A robot's forearm turns on a spindle in two angular contact bearings. A ring between their inner rings decides how tightly the pair is preloaded.

- Spindle: 40 mm in diameter.
- Bearings: 40 × 62 × 12 mm, a matched pair. Their inner rings' side faces are 47 mm across.
- Housing: the outer rings rest on both ends of a shoulder, nominally 20 mm long, with a 56 mm bore.
- A nut on the spindle clamps both inner rings against this ring. Take 10 kN.
- The pair has its right preload when ring and shoulder are equally long.
- It runs in grease, enclosed.
- 1,500 a year.

Length is what counts here. The housing's shoulder varies from one casting to the next, so the ring is turned a little long from C45 tube and then ground to the length of the shoulder it will work with. That costs less than holding both pieces to a few microns.

The bore is 40.2 mm. It slides over the spindle freely, and the bearings do the centring. The outside is 46 mm, just inside the rings' 47 mm faces and 5 mm clear of the housing all round.

Chamfers of 0.3 mm keep burrs off the end faces and leave 311 mm² to bear. The nut's 10 kN gives 10,000 / 311 = 32 MPa, so the steel needs no hardening. The ring is blackened.

The model, in CadQuery:

```python
"""Inner spacer."""

import cadquery as cq

ROLL_BEARING = (40, 62, 12)
ROLL_SPACER = 20  # ground to the length of its housing's shoulder, which gives the matched bearings their preload

bore, d, edge = ROLL_BEARING[0] + 0.2, 46, 0.3

result = (
    cq.Workplane("XY")
    .circle(d / 2)
    .circle(bore / 2)
    .extrude(ROLL_SPACER)
    .faces("<Z or >Z")
    .edges()
    .chamfer(edge)
)
```
